- Holds a syringe's barrel by its flange against the upright face of a holder block, while a pump draws the plunger back with up to 80 N.
- Flanges are 1 to 4 mm thick and up to 46 mm wide; allow 1 mm more for laying them in.
- Datums: that face, the deck, and the syringe's axis. Barrels lie in a 90-degree V, its point 14.5 mm above the deck.
- The block has flat side seats, 33.5 mm in front of the axis and 44.5 behind, 17 to 31 mm above the deck and 17 long. Each takes an M4 thumbscrew with an 8 mm collar, 7 mm from the face and 24.5 up.
- Out of the face, 16 mm up, stand a 14 mm collar (17.5 in front), a 6 mm rod (17.5 behind) and a 12 mm bearing (32 behind).
- The pusher comes within 7 mm of the face.
- Wiped with 70% ethanol; 3,000 a year.

A plate has to follow flanges of 1 to 4 mm and be locked by hand. I make it a U of 2 mm steel that straddles the block: laser cut, two bends, painted black.

The thickness follows from the room. At the widest gap, 5 mm, the plate's outer face is 7 mm from the block, just where the pusher stops. Strength allows it: a wide flange puts 40 N on each side, about 14 mm from the axis. With the ears at 35 and 46 mm, the middle sees about 80 x 35 x 46 / 81 - 40 x 14 = 1,030 N mm. The web under the V is 12.5 mm high and sees 1,030 / 8.3 = 124 MPa.

Slots of 8 x 4.4 mm in the ears let it slide 4 mm, for gaps of 1 to 5. The ears have 0.2 mm of play on each seat, which the thumbscrews close.

The web's V lies 0.5 mm lower than the block's, so the plunger passes while the flange is still caught. Holes of 15.2, 7.2 and 13.2 mm clear collar, rod and bearing by 0.6 mm all round.

The part in build123d (millimetres):

```python
"""Retainer. A U that straddles the holder, and presses the barrel's flange against it."""

from build123d import *

BEND_R = 1.2
ROD_Y = 17.5
ROD_Z = 16
SCREW_Y = 32
ROD_D = 6
THRUST_BEARING = (5, 12, 4)
COLLAR_D = 14
HOLDER_Y = (-35, 46)
HOLDER_H = 31
VEE_Z = 14.5
EAR_Z = 17.5
EAR_L = 15.5
EAR_RECESS = 1.5
THUMB_AT = (7, 24.5)
PLATE_T, FLANGE_T, EAR_PLAY, RETAINER_TRAVEL = 2, 2, 0.2, (-3, 1)
EAR_Y = (HOLDER_Y[0] + EAR_RECESS, HOLDER_Y[1] - EAR_RECESS)


def span(u0, u1, v0, v1, radius=0, mode=Mode.ADD):
    """A rectangle between its edges."""
    with Locations(((u0 + u1) / 2, (v0 + v1) / 2)):
        RectangleRounded(abs(u1 - u0), abs(v1 - v0), radius, mode=mode) if radius else Rectangle(abs(u1 - u0), abs(v1 - v0), mode=mode)


def vee(bottom, half, rise, mode=Mode.ADD):
    """A V that opens upward from its point."""
    Polygon((0, bottom), (half, bottom + rise), (-half, bottom + rise), align=None, mode=mode)


def channel(u0, u1, floor, heights, t):
    """The section of a sheet that is bent into a U."""
    with BuildSketch() as section:
        span(u0, u1, floor, floor + 200, BEND_R + t)
        span(u0 + t, u1 - t, floor + t, floor + 200, BEND_R, Mode.SUBTRACT)
        span(u0, (u0 + u1) / 2, heights[0], floor + 201, mode=Mode.SUBTRACT)
        span((u0 + u1) / 2, u1, heights[1], floor + 201, mode=Mode.SUBTRACT)
    return section.sketch


back, y0, y1, bend = -FLANGE_T - PLATE_T, EAR_Y[0] - EAR_PLAY - PLATE_T, EAR_Y[1] + EAR_PLAY + PLATE_T, BEND_R + PLATE_T
with BuildPart() as retainer:
    with BuildSketch(Plane((0, 0, HOLDER_H), x_dir=(0, 1, 0), z_dir=(0, 0, -1))):
        add(channel(y0, y1, back, (EAR_L, EAR_L), PLATE_T))
    extrude(amount=HOLDER_H - EAR_Z)
    fillet(retainer.edges().filter_by(Axis.Y).group_by(Axis.X)[-1], 3)
    with BuildSketch(Plane.YZ.offset(back)):
        span(y0 + bend, y1 - bend, 1.5, HOLDER_H - 5, 1.5)
    extrude(amount=PLATE_T)
    with BuildSketch(Plane.YZ):
        vee(VEE_Z - 0.5, 30, 30)
        for y, d in ((-ROD_Y, COLLAR_D), (ROD_Y, ROD_D), (SCREW_Y, THRUST_BEARING[1])):  # the collar parks in it, so that short plungers go home
            with Locations((y, ROD_Z)):
                Circle(d / 2 + 0.6)
    extrude(amount=back, mode=Mode.SUBTRACT)
    with BuildSketch(Plane.XZ):
        with Locations((THUMB_AT[0] - sum(RETAINER_TRAVEL) / 2, THUMB_AT[1])):
            SlotOverall(4 + RETAINER_TRAVEL[1] - RETAINER_TRAVEL[0], 4.4)
    extrude(amount=y1, both=True, mode=Mode.SUBTRACT)

result = retainer.part
```
